- Job: close each end of an underwater vehicle's tubular hull and seat a clear dome on it. 600 a year.
- Datum: the tube's end face and axis; outward is plus.
- Tube: 104 mm outside, bore 100 mm for 11.3 mm, flared to 101.8 mm over the first 2.5 mm. Behind this seat, a 3.15 mm keyway at 0° and 47.4 mm radius runs to 18 mm depth.
- Dome: flange 94 mm across, seated at +5; spigot 83.4 mm across and 5.3 mm long, with a 0.8 mm root radius.
- Outside the dome, a retaining ring is located by two 3 mm pins at 48.8 mm radius, at 30° and 150°.
- Inside, equipment is held by four M3 screws at 43.5 mm radius, at 75°, 105°, 255° and 285°.
- Keep a 75 mm opening for leads.
- Load: sea at 0.75 MPa, 4.5 kN through the dome. About 13 W of heat must reach the water.
- Users pull the ring out for service.

The ring must seal twice, carry 4.5 kN and pass heat to the sea, so it is turned from 6061 and anodised.

An 11 mm spigot enters the tube. Its groove, 95.9 mm across, squeezes a 2.62 mm cord by 22% and starts 2.5 mm in, where the tube's flare ends. A second groove, 87.5 mm across, seals the dome's spigot. The dome bears on a face from 85.1 to 94 mm: 4,500 N / 1,250 mm² = 3.6 MPa. A 0.7 mm chamfer clears the dome's root radius.

The M3 holes are blind and end about 2 mm short of the dome's groove, so no screw opens a leak. A pressed 3 mm pin finds the keyway; its hole stops 0.8 mm short of the outer groove. Pins and keyway fix the angle without relying on friction.

Two slots, 1.5 mm high under the flange, take a screwdriver for pulling the ring against its seal. The bore is 80 mm.

CAD program (build123d, mm):

```python
"""Hull ring."""

import math
from build123d import *

EDGE = 0.3
LEAD_IN = 0.6
DOWEL_GRIP = 0.02  # ISO 2338 pins are pressed into holes reamed so much under size
COARSE = {1.6: 0.35, 2: 0.4, 2.5: 0.45, 3: 0.5, 4: 0.7, 10: 1.5}
GLAND_W = 3.6
PISTON_H = 2.05
SEAL_FIT = 0.15  # off a sealed spigot, with room for anodising
HULL_D = 104
HULL_SEAT = 100
MOUTH_L = 2.5
RING_T, RING_SPIGOT, RING_BORE, DOME_SEAT, DOME_PILOT = 5, 11, 80, 87.5, 83.7
RING_MOUTH = 0.7  # the chamfer that clears the root of the dome's spigot
RING_OUT = [(HULL_SEAT - SEAL_FIT, -RING_SPIGOT, LEAD_IN), (HULL_SEAT - SEAL_FIT, 0), (HULL_D, 0, EDGE), (HULL_D, RING_T, EDGE)]
RING_IN = [(RING_BORE, -RING_SPIGOT, LEAD_IN), (RING_BORE, -0.6), (DOME_PILOT, -0.6), (DOME_PILOT, RING_T, RING_MOUTH)]
DOME_GROOVE = (DOME_SEAT, 0.4, 0.4 + GLAND_W)
RING_GROOVE = (HULL_SEAT - 2 * PISTON_H, -MOUTH_L - GLAND_W, -MOUTH_L)
RING_HOLES = [(43.5 * math.cos(math.radians(a)), 43.5 * math.sin(math.radians(a))) for a in (75, 105, 255, 285)]
RING_TAP = 7
KEY_D = 3
KEY_IN = 3.6
KEY_R = 47.4
KEY_SEAT, KEY_PILOT, KEY_PILOT_L = KEY_D - DOWEL_GRIP, 2.8, KEY_IN + 0.5
PRY_R, PRY_H = 50.2, 1.5  # two slots for a screwdriver, under the flange
ROD_ANGLES = (30, 150, 270)
DOWEL_R = 48.8
DOWEL_SPOTS = [(DOWEL_R * math.cos(math.radians(a)), DOWEL_R * math.sin(math.radians(a))) for a in ROD_ANGLES[:2]]


def chamfered(rows, inside=False):
    """A turned outline with its chamfers worked in, as (diameter, z)."""
    far = 1000 if inside else 0
    path = [(far, rows[0][1]), *rows, (far, rows[-1][1])]
    out = []
    for before, (d, z, *size), after in zip(path, path[1:], path[2:]):
        for other in (before, after) if size else ():
            share = size[0] / math.hypot((other[0] - d) / 2, other[1] - z)
            out.append((d + (other[0] - d) * share, z + (other[1] - z) * share))
        if not size:
            out.append((d, z))
    return out


def half_section(outside, inside=(), grooves=(), reliefs=()):
    """The sketch that a turned piece is revolved from: grooves are sunk from outside, reliefs from the bore."""
    bore = chamfered(inside, True) if inside else []
    if not bore or bore[0][1] > outside[0][1]:
        bore.insert(0, (0, outside[0][1]))
    if bore[-1][1] < outside[-1][1]:
        bore.append((0, outside[-1][1]))
    with BuildSketch(Plane.XZ) as section:
        Polygon(*[(d / 2, z) for d, z in chamfered(outside) + bore[::-1]], align=None)
        for side, cuts in ((Align.MIN, grooves), (Align.MAX, reliefs)):
            for d, start, end in cuts:
                with Locations((d / 2, start)):
                    Rectangle(d, end - start, align=(side, Align.MIN), mode=Mode.SUBTRACT)
    return section.sketch


def drill_point(d):
    return d / 2 / math.tan(math.radians(59))


def drilled(d, depth):
    """A blind hole down from z = 0, with its drill's point."""
    with BuildPart() as hole:
        with BuildSketch(Plane.XZ):
            Polygon((0, 0), (0, -depth - drill_point(d)), (d / 2, -depth), (d / 2, 0), align=None)
        revolve(axis=Axis.Z)
    return hole.part


def tapped(d, depth, pitch=None, drill_depth=None):
    """A blind tapped hole down from z = 0, drilled three pitches deeper than its thread."""
    pitch = pitch or COARSE[d]
    with BuildPart() as hole:
        add(drilled(round((d - pitch) * 20) / 20, drill_depth or depth + 3 * pitch))
        Cylinder(d / 2, depth, align=BELOW)
    return hole.part


ABOVE, BELOW = (Align.CENTER, Align.CENTER, Align.MIN), (Align.CENTER, Align.CENTER, Align.MAX)


def facing(at, way, across=None):
    """The place whose z points along way."""
    return Plane(at, across or ((0, 1, 0) if abs(way[0]) > 0.5 else (1, 0, 0)), way).location


with BuildPart() as ring:
    revolve(half_section(RING_OUT, RING_IN, [RING_GROOVE], [DOME_GROOVE]), Axis.Z)
    with Locations([facing((x, y, -RING_SPIGOT), (0, 0, -1)) for x, y in RING_HOLES]):
        add(tapped(3, RING_TAP), mode=Mode.SUBTRACT)
    with Locations(facing((KEY_R, 0, -RING_SPIGOT), (0, 0, -1)), *[(x, y, RING_T) for x, y in DOWEL_SPOTS]):
        Cylinder(KEY_SEAT / 2, KEY_IN, align=BELOW, mode=Mode.SUBTRACT)
        Cylinder(KEY_PILOT / 2, KEY_PILOT_L, align=BELOW, mode=Mode.SUBTRACT)
    with GridLocations(0, 2 * PRY_R + 10, 1, 2):
        Box(HULL_D, 10, PRY_H, align=ABOVE, mode=Mode.SUBTRACT)

result = ring.part
```
